This is the body of a pneumatic gripper; it holds the cylinder and two swinging jaws. Datum: centre of the base, z up, x across the wide face.

- A 50 mm piston works on the z axis at up to 8 bar. Its 51 mm seal comes down to z = 18.8.
- An end cap, 51.4 mm with a 52.9 mm flange, rests on a 53 × 2 circlip whose upper face is at z = 6.5.
- A 14 mm rod leaves upward to a crosshead with tongues nominally 17.98 mm wide, ground to suit each housing's own ways, reaching y = ±17.5. They slide between z = 119.9 and 171.5 and push sideways with 5.9 kN.
- Jaws 21.95 mm thick swing on 9.99 mm pins at x = ±44, z = 142.
- A cover seats at z = 172.5.
- Type 8 switch slots run up both wide faces; ports are G1/8.
- Room: 130 × 70 mm. Yearly need: 600.

The piece joins a pressure cylinder to precise slides, so it is milled from one block of 6061-T6. The bore is honed, and hard anodising gives bore, slot and ways a wearing skin.

The body is 104 × 62 mm. Under pressure, the cylinder's side wall is thinnest between the switch slots and the 51.5 mm cap bore, 3.7 mm: 0.8 × 25.75/3.7 = 5.6 MPa. The bore's mouth stays 51.5 mm wide up to z = 17.5, so the 51 mm seal passes the inlet at z = 16 without rubbing on its edge.

The jaw slot is 22 mm wide, which leaves 0.05 mm play, and has 20 mm walls. Ways 18 mm wide cut into both walls take the crosshead's side force. Their flanks are each held to ±0.011 mm once coated, and the rounded ends suit a milling cutter. The ways may so close to 17.978 mm, too tight for a 17.98 mm tongue, so each crosshead is ground to its own housing with 0.02 mm play, and the two stay together.

Pivot bores are 9.97 mm for a press fit and stop 2 mm short of the back. A 6.8 mm hole there lets the pin be driven out.

The model, in build123d:

```python
"""Housing."""

import math
from collections import namedtuple
from build123d import *

Thread = namedtuple("Thread", "d pitch core")  # major diameter, pitch, tap drill
Tapped = namedtuple("Tapped", "thread length depth")  # the thread's length and the drill's depth, from the face
Seat = namedtuple("Seat", "d depth")
M4, M5, M6, M8, M10 = Thread(4, 0.7, 3.3), Thread(5, 0.8, 4.2), Thread(6, 1, 5), Thread(8, 1.25, 6.8), Thread(10, 1.5, 8.5)
M8_FINE = Thread(8, 1, 7)
G_EIGHTH = Thread(9.728, 0.907, 8.8)  # ISO 228 G1/8
EDGE = 0.4  # broken edges and the mouths of seats
MOUTH = 0.1  # a countersink reaches this far past the thread
DRILL_POINT = 140
MATCHED_PLAY = 0.01  # the pivot pins are this much under their nominal 10 mm
DOWEL_TIGHT = 0.02  # pins are pressed into holes reamed this much under
BODY_W, BODY_H = 104, 108.5
HEAD_W, HEAD_TOP = 118, 172.5
DEPTH = 62  # of body and head alike, so that a plate lies flat on either face
CROWN_R, HEAD_CORNER_R = 95, 2
JAW_SLOT_W, JAW_SLOT_Z = 22, 129
PIVOT_X, PIVOT_Z, PIVOT_D = 44, 142, 10
GREASE_X, GREASE_Z = 5.75, 141
GREASE_HOLE = Tapped(M5, 11, 11)  # into the crosshead's guide
CROSS_X, CROSS_Z = 40.5, 99
CROSS_HOLE = Tapped(M10, DEPTH / 2, DEPTH / 2)  # from each face, so right through
CROSS_SEAT = Seat(15, 3)  # H8, for a 15 mm centring sleeve
SENSOR_X, SENSOR_END_Z, SENSOR_MOUTH_W, SENSOR_DEPTH = 18.75, 102, 5.5, 6
SENSOR_W, SENSOR_LIP = 6.5, 1.5  # T-slot for type 8 cylinder switches
BASE_X, BASE_Y = 40, 21
BASE_HOLE = Tapped(M8, 18, 23)
SLEEVE_SEAT = Seat(12, 2.6)  # H8, for a 12 mm centring sleeve
PORT_X, OPEN_PORT_Z, CLOSE_PORT_Z = 36.5, 32.5, 72.5
FRONT_PORT = Tapped(G_EIGHTH, 13, 16)
SIDE_PORT = Tapped(G_EIGHTH, 9, 19)
SIDE_OPEN_Z, SIDE_CLOSE_Z = 16, 78  # no seal or band rubs over their inlets
GALLERY_Y, GALLERY_PAST, GALLERY_THREAD = 8, 5, 10.5
OPEN_GALLERY = Tapped(M8_FINE, GALLERY_THREAD, OPEN_PORT_Z + GALLERY_PAST)
CLOSE_GALLERY = Tapped(M8_FINE, GALLERY_THREAD, SIDE_CLOSE_Z)
LINK_D, INLET_D, INLET_DEPTH = 5, 2.5, 29.5
RESTRICTOR_HOLE = Tapped(M4, 25.2, 26.4)  # in the floor of each side port
BORE = 50
CLIP_BORE = 53
CLIP_GROOVE_D = 56
CLIP_GROOVE_W = 2.15
CLIP_Z = 4.5
CAP_BORE, CAP_BORE_TOP = 51.5, 17.5  # wider than the piston seal, which so passes the lower inlet untouched
CAP_SEAT_Z, LEAD_D, LEAD_ANGLE = 8.5, 52.4, 30  # the cap's shoulder, and the lead-ins for the seals
CAP_LEAD, BORE_LEAD = (step / 2 / math.tan(math.radians(LEAD_ANGLE)) for step in (LEAD_D - CAP_BORE, CAP_BORE - BORE))
ROOF_Z, SEAL_SEAT_Z, WALL_TOP_Z = 106.5, 116.5, 119  # the dividing wall
ROD_CLEAR = 14.5
ROD_SEAL_OD = 22
CHAMBER_X, POCKET_IN, POCKET_OUT, POCKET_Z, POCKET_R = 51, 12.5, 44, 110, 8.5  # room for the jaws' arms
WAY_W = 18
WAY_Y = 17.5
PIVOT_HOLE = Seat(PIVOT_D - MATCHED_PLAY - DOWEL_TIGHT, DEPTH - 2)  # the pin is pressed through both walls down to its floor
DRIFT_D = 6.8  # from the back, to press the pin out
COVER_SCREW_Y = 21
COVER_HOLE = Tapped(M6, 14.5, 18)
LOCK_HOLE = Tapped(M6, HEAD_TOP - PIVOT_Z - 2, HEAD_TOP - PIVOT_Z)  # the front pair run on into the pivot bores
DOWEL_X, DOWEL_D, DOWEL_L, DOWEL_PROUD, DOWEL_SPARE = 28, 4, 12, 4, 1.5  # ISO 8734
SIDES = (1, -1)
CROSS_PLACES = [(side * CROSS_X, CROSS_Z) for side in SIDES]
PIVOT_PLACES = [(side * PIVOT_X, PIVOT_Z) for side in SIDES]
GREASE_PLACES = [(side * GREASE_X, GREASE_Z) for side in SIDES]
FRONT_PORTS = [(OPEN_PORT_Z, -GALLERY_Y), (CLOSE_PORT_Z, GALLERY_Y)]  # height, and the y of its gallery
SIDE_PORTS = [(-GALLERY_Y, SIDE_OPEN_Z), (GALLERY_Y, SIDE_CLOSE_Z)]
GALLERIES = [(-GALLERY_Y, OPEN_GALLERY), (GALLERY_Y, CLOSE_GALLERY)]
BASE_SEATS = [(side * BASE_X, side * BASE_Y) for side in SIDES]
BASE_PLAIN = [(side * BASE_X, -side * BASE_Y) for side in SIDES]
FRONT_SCREWS = [(side * PIVOT_X, -COVER_SCREW_Y) for side in SIDES]
REAR_SCREWS = [(side * PIVOT_X, COVER_SCREW_Y) for side in SIDES]
DOWEL_PLACES = [(side * DOWEL_X, side * COVER_SCREW_Y) for side in SIDES]
FRONT = (0, -1, 0)
BACK = (0, 1, 0)
RIGHT = (1, 0, 0)
DOWN = (0, 0, -1)
ON_FLOOR = (Align.CENTER, Align.CENTER, Align.MIN)


def facing(way, x, y, z):
    """A place at (x, y, z) whose z axis points that way."""
    return Location(Plane((x, y, z), x_dir=BACK if way[0] else RIGHT, z_dir=way))


def point_length(d):
    return d / 2 / math.tan(math.radians(DRILL_POINT / 2))


def cutter(*section):
    """The room of a round hole below z = 0, from its (radius, depth) corners."""
    with BuildPart() as room:
        with BuildSketch(Plane.XZ):
            Polygon((0, -section[0][1]), *[(r, -depth) for r, depth in section], (0, -section[-1][1] - point_length(2 * section[-1][0])), align=None)
        revolve(axis=Axis.Z)
    return room.part


def drilled(d, depth, lead=0):
    return cutter((d / 2 + lead, 0), (d / 2, lead), (d / 2, depth)) if lead else cutter((d / 2, 0), (d / 2, depth))


def tapped(hole, sunk=0):
    """A tapped hole with its countersink, which lies on the floor of a seat if it is sunk."""
    r, core = hole.thread.d / 2, hole.thread.core / 2
    below = [(core, hole.length), (core, hole.depth)] if hole.depth > hole.length else []
    return cutter((r + MOUTH, sunk), (r, sunk + MOUTH), (r, hole.length), *below)


def seated(seat, corner=0):
    """A flat-bottomed seat with a lead-in; in a hardened piece its floor has a round corner."""
    with BuildPart() as room:
        with BuildSketch(Plane.XZ) as section:
            Polygon((0, 0), (seat.d / 2 + EDGE, 0), (seat.d / 2, -EDGE), (seat.d / 2, -seat.depth), (0, -seat.depth), align=None)
            if corner:
                fillet(nearest(section.vertices(), seat.d / 2, -seat.depth), corner)
        revolve(axis=Axis.Z)
    return room.part


def nearest(shapes, *point):
    return shapes.sort_by_distance(point)[0]


def head_outline():
    """Flat front and back, and crowned sides."""
    with BuildSketch() as outline:
        Rectangle(2 * HEAD_W, DEPTH)
        for side in SIDES:
            with Locations(Pos(side * (HEAD_W / 2 - CROWN_R), 0) * Rot(Z=90)):
                Circle(CROWN_R, mode=Mode.INTERSECT)
        fillet(outline.vertices().filter_by(lambda v: abs(v.Y) > DEPTH / 4), HEAD_CORNER_R)
    return outline.sketch


def guide_ways(grown=0):
    """Both ways as one pocket across the jaw slot."""
    with BuildSketch() as ways:
        RectangleRounded(WAY_W + 2 * grown, 2 * (WAY_Y + POCKET_R + grown), POCKET_R + grown)
    return ways.sketch


with BuildPart() as housing:
    # body and head; the head's broken lower edge runs across front and back as a fine line
    Box(BODY_W, DEPTH, BODY_H, align=ON_FLOOR)
    chamfer(housing.edges().filter_by(Axis.Z) + housing.edges().group_by(Axis.Z)[0], EDGE)
    with BuildPart() as head:
        extrude(Plane.XY.offset(BODY_H) * head_outline(), HEAD_TOP - BODY_H)
        chamfer(head.edges().group_by(Axis.Z)[0] + head.edges().group_by(Axis.Z)[-1], EDGE)

    # jaw slot, with the cam chamber under it and the crosshead's guide ways in its walls
    with Locations((0, 0, JAW_SLOT_Z)):
        Box(2 * HEAD_W, JAW_SLOT_W, HEAD_TOP, align=ON_FLOOR, mode=Mode.SUBTRACT)
    with BuildSketch(Plane.XY.offset(HEAD_TOP)):
        Rectangle(2 * HEAD_W, JAW_SLOT_W + 2 * EDGE)
    extrude(amount=-EDGE, taper=45, mode=Mode.SUBTRACT)
    with BuildSketch(Plane.XY.offset(WALL_TOP_Z)):
        RectangleRounded(2 * CHAMBER_X, JAW_SLOT_W, POCKET_R)
    extrude(amount=JAW_SLOT_Z - WALL_TOP_Z, mode=Mode.SUBTRACT)
    with BuildSketch(Plane.XY.offset(POCKET_Z)):
        with GridLocations(POCKET_IN + POCKET_OUT, 0, 2, 1):
            RectangleRounded(POCKET_OUT - POCKET_IN, JAW_SLOT_W, POCKET_R)
    extrude(amount=WALL_TOP_Z - POCKET_Z, mode=Mode.SUBTRACT)
    extrude(Plane.XY.offset(WALL_TOP_Z) * guide_ways(), HEAD_TOP - WALL_TOP_Z, mode=Mode.SUBTRACT)
    loft([Plane.XY.offset(HEAD_TOP - EDGE) * guide_ways(), Plane.XY.offset(HEAD_TOP) * guide_ways(EDGE)], ruled=True, mode=Mode.SUBTRACT)

    # cylinder: ring groove, cap seat, bore and rod seal recess
    clip, cap, seal = CLIP_BORE / 2, CAP_BORE / 2, ROD_SEAL_OD / 2
    with BuildSketch(Plane.XZ):
        Polygon((0, 0), (clip + EDGE, 0), (clip, EDGE), (clip, CLIP_Z), (CLIP_GROOVE_D / 2, CLIP_Z), (CLIP_GROOVE_D / 2, CLIP_Z + CLIP_GROOVE_W),
                (clip, CLIP_Z + CLIP_GROOVE_W), (clip, CAP_SEAT_Z), (LEAD_D / 2, CAP_SEAT_Z), (cap, CAP_SEAT_Z + CAP_LEAD), (cap, CAP_BORE_TOP),
                (BORE / 2, CAP_BORE_TOP + BORE_LEAD), (BORE / 2, ROOF_Z), (seal + EDGE, ROOF_Z), (seal, ROOF_Z + EDGE), (seal, SEAL_SEAT_Z),
                (ROD_CLEAR / 2, SEAL_SEAT_Z), (ROD_CLEAR / 2, WALL_TOP_Z), (0, WALL_TOP_Z), align=None)
    revolve(axis=Axis.Z, mode=Mode.SUBTRACT)

    # front and back: sensor slots and cross mounting holes
    for way in (FRONT, BACK):
        face_y = way[1] * DEPTH / 2
        for width, start in ((SENSOR_MOUTH_W, 0), (SENSOR_W, SENSOR_LIP)):
            with BuildSketch(Plane.XZ.offset(-face_y + way[1] * start)):
                with GridLocations(2 * SENSOR_X, 0, 2, 1):
                    SlotCenterToCenter(2 * SENSOR_END_Z, width, rotation=90)
            extrude(amount=way[1] * (SENSOR_DEPTH - start), mode=Mode.SUBTRACT)
        with Locations(*[facing(way, x, face_y, z) for x, z in CROSS_PLACES]):
            add(seated(CROSS_SEAT), mode=Mode.SUBTRACT)
            add(tapped(CROSS_HOLE, CROSS_SEAT.depth), mode=Mode.SUBTRACT)

    # pivot bores and grease holes
    with Locations(*[facing(FRONT, x, -DEPTH / 2, z) for x, z in PIVOT_PLACES]):
        add(seated(PIVOT_HOLE), mode=Mode.SUBTRACT)
    with Locations(*[facing(BACK, x, DEPTH / 2, z) for x, z in PIVOT_PLACES]):
        add(drilled(DRIFT_D, DEPTH - PIVOT_HOLE.depth, EDGE), mode=Mode.SUBTRACT)
    with Locations(*[facing(FRONT, x, -DEPTH / 2, z) for x, z in GREASE_PLACES]):
        add(tapped(GREASE_HOLE), mode=Mode.SUBTRACT)

    # air ways
    for z, y in FRONT_PORTS:
        with Locations(facing(FRONT, PORT_X, -DEPTH / 2, z)):
            add(tapped(FRONT_PORT), mode=Mode.SUBTRACT)
            add(drilled(LINK_D, DEPTH / 2 + y), mode=Mode.SUBTRACT)
    with Locations(*[facing(RIGHT, BODY_W / 2, y, z) for y, z in SIDE_PORTS]):
        add(tapped(SIDE_PORT), mode=Mode.SUBTRACT)
        add(tapped(RESTRICTOR_HOLE), mode=Mode.SUBTRACT)
        add(drilled(INLET_D, INLET_DEPTH), mode=Mode.SUBTRACT)
    for y, gallery in GALLERIES:
        with Locations(facing(DOWN, PORT_X, y, 0)):
            add(tapped(gallery), mode=Mode.SUBTRACT)

    # base mounting
    with Locations(*[facing(DOWN, x, y, 0) for x, y in BASE_SEATS]):
        add(seated(SLEEVE_SEAT), mode=Mode.SUBTRACT)
        add(tapped(BASE_HOLE, SLEEVE_SEAT.depth), mode=Mode.SUBTRACT)
    with Locations(*[facing(DOWN, x, y, 0) for x, y in BASE_PLAIN]):
        add(tapped(BASE_HOLE), mode=Mode.SUBTRACT)

    # cover screws and dowels
    for places, room in ((FRONT_SCREWS, tapped(LOCK_HOLE)), (REAR_SCREWS, tapped(COVER_HOLE)),
                         (DOWEL_PLACES, drilled(DOWEL_D - DOWEL_TIGHT, DOWEL_L - DOWEL_PROUD + DOWEL_SPARE, EDGE))):
        with Locations(*[(x, y, HEAD_TOP) for x, y in places]):
            add(room, mode=Mode.SUBTRACT)

result = housing.part
```
